A toy hand taps with levers that pegs press and release. This one serves as both index and little finger.

Datum: the pivot axis; "ahead" is toward the fingertip.
- Pivot: two cheeks with 4.4 mm U notches, 4.7 mm apart inside and 8.4 mm over the outside, closed by a cover that reaches 11.1 mm ahead.
- Stops 4.7 mm ahead (23° down) and 9.7 mm ahead (level) are set for an arm 2.2 mm either side of the axis. Behind, the arm passes a 5.6 mm opening.
- Under the finger, the base reaches up to 9.4 mm ahead from 9 mm below the axis, and up to 13.6 mm ahead from 20 mm below. The finger must clear it at 23° down.
- Pegs press the tail toward the palm and must let go 45.6 mm behind the axis, with up to 2 N if jammed.
- On a table 33 mm below the axis, the tip rests about 9° down.
- Upright, leaning 3° to the palm, it must fall back by its own weight.
- Reach 80 to 95 mm, no wider than 17 mm.
- Children must tell it from a longer kind. 200,000 a year.

Weight is the only return, so the shape must put it on the palm side. The body curls until its back lies 17.5 mm below the axis at the tip, 87 mm ahead. Upright, that weight and the 3° lean pull the finger off its upper stop.

It is one ABS moulding with a stepped parting. The arm is a 4.4 mm rod to suit the stops, with 4.2 mm cross pins, 9.2 mm over their ends, that turn freely in the notches. A jammed peg bends the rod with 2 × 45.6 = 91 N·mm, or 91 / 8.4 = 11 MPa, which ABS takes easily. A hard push on the fingertip is worse: about 4 N there yields the rod.

The tail ends in a 4 mm flat, so a peg presses it down and not aside. The body starts 13.5 mm ahead, clear of the cover. It is hollow and open to the palm, with 1.3 mm sides. At the root its rim rises to 3 mm below the axis, so at 23° down it clears the base by 2 mm. A square mark on the rod identifies it.

The part in CadQuery (millimetres):

```python
"""Outer finger."""

from math import radians, tan
import cadquery as cq

WALL, DRAFT, RIB_DRAFT = 1.5, 1, 0.6
ROD_D, PIN_D, PIN_LENGTH, FINGER_ROOT, FINGER_WALL = 4.4, 4.2, 9.2, 13.5, 1.3
ROOT_BEVEL = 0.9
TAIL, LAND_LENGTH, LAND_HEIGHT = 45.6, 4, 0.6
OUTER = dict(
    mark=4,
    bones=[[(FINGER_ROOT + ROOT_BEVEL, 7.4, 3.4), (22, 7.3, 3.8), (33, 7.1, 3.7)], [(40, 7, 3.5), (55, 6.8, 1.6), (70, 6.3, -2.8)], [(73, 5.9, -4.8), (80.5, 5.7, -10.2), (87, 5.4, -17.5)]],
    bands=[[(29.8, 6.9, 3.5), (31.2, 7.4, 5.1), (41.4, 7.3, 4.8), (43, 6.7, 3.1)], [(66, 6.2, -1.8), (68.4, 6.7, -0.7), (75.4, 6.3, -4.5), (76.6, 5.6, -7.3)]],
    room=[(15.3, 7.4, 3.4), (24, 7.3, 3.8), (38, 7, 3.5), (55, 6.8, 1.5), (69, 6.2, -2.9), (79, 5.7, -9.6), (85.4, 5.4, -16.1)],
    rim=[(22, -12), (29.5, -12), (30.5, -12.7), (41, -12.7), (42, -12), (61, -13.5)], belly=[(73, -18.6), (88, -19.4)])


def finger_section(y, half, top, bevel=1.2, lean=0):
    """Across a finger: drafted flanks, bevelled shoulders, and a skirt that the rim trims."""
    flank = lambda z: half - z * tan(radians(DRAFT))
    right = [(flank(-24), -24), (flank(top - bevel), top - bevel), (flank(top) - bevel, top)]
    points = [(x, y + lean * z, z) for x, z in right + [(-x, z) for x, z in right[::-1]]]
    return cq.Wire.makePolygon(points, close=True)


def loft(sections, ruled=False):
    return cq.Workplane(obj=cq.Solid.makeLoft(sections, ruled))


def below_rim(kind):
    """What lies on the palm side of the rod's middle and of the body's rim."""
    end = kind["belly"][-1]
    return (
        cq.Workplane("YZ")
        .polyline([end, (130, end[1]), (130, -50), (-70, -50), (-70, 0), (FINGER_ROOT, 0), (FINGER_ROOT + 0.3, -3), (FINGER_ROOT + 2.1, -3), *kind["rim"]])
        .threePointArc(*kind["belly"])
        .close()
        .extrude(40, both=True)
    )


kind = OUTER

lean, (root, root_half, root_top), (tip, tip_half, _) = tan(radians(2)), kind["bones"][0][0], kind["bones"][-1][-1]

# The root is bevelled all round, and the tip at its two corners
lever = loft([finger_section(FINGER_ROOT, root_half - ROOT_BEVEL, root_top - ROOT_BEVEL, 0.7, lean), finger_section(root, root_half, root_top, lean=lean)], ruled=True)
for rows in kind["bones"]:
    lever = lever.union(loft([finger_section(*row, lean=lean * (row[0] == root) - lean * (row[0] == tip)) for row in rows]))
for side in (-1, 1):
    corner = cq.Plane(origin=(side * tip_half, tip, 0), xDir=(-1, side, 0), normal=(0, 0, -1))
    lever = lever.cut(cq.Workplane(corner).center(0, 1.7).rect(8, 4.6).extrude(24, taper=2))

for rows in kind["bands"]:
    lever = lever.union(loft([finger_section(*row, bevel=1.1) for row in rows], ruled=True))
ends = {kind["room"][0][0]: lean, kind["room"][-1][0]: -lean}
lever = lever.cut(loft([finger_section(y, half - FINGER_WALL, top - WALL, 0.7, ends.get(y, 0)) for y, half, top in kind["room"]]))
lever = lever.cut(below_rim(kind))

# this rib ties the rod to the back
rib = (
    cq.Workplane(cq.Plane(origin=(0, FINGER_ROOT + 5, 2.7), xDir=(1, 0, 0), normal=(0, 0, -1)))
    .rect(1.4, 8)
    .extrude(4.7, taper=RIB_DRAFT)
)
lever = lever.union(rib)

pin = cq.Workplane("YZ", origin=(-PIN_LENGTH / 2, 0, 0)).circle(PIN_D / 2).extrude(PIN_LENGTH)
rod = (
    cq.Workplane("XZ", origin=(0, -TAIL, 0))
    .circle(ROD_D / 2)
    .extrude(-(TAIL + FINGER_ROOT + 1))
    .union(pin)
    .faces("<Y or <X or >X")
    .edges()
    .chamfer(0.25)
)
land = (
    cq.Workplane("YZ")
    .polyline([(-TAIL, LAND_HEIGHT), (LAND_LENGTH - TAIL, LAND_HEIGHT), (LAND_LENGTH - TAIL + ROD_D, LAND_HEIGHT + ROD_D / 2), (-TAIL, ROD_D)])
    .close()
    .extrude(ROD_D, both=True)
)
# a triangle or a square tells the two kinds apart
mark = (
    cq.Workplane("XY", origin=(0, -4.5, ROD_D / 2 - 0.35))
    .transformed(rotate=(0, 0, 90 - 45 * (kind["mark"] == 4)))
    .polygon(kind["mark"], 2 * 1.2)
    .extrude(1)
)
rod = rod.cut(land).cut(mark)

result = lever.union(rod)
```
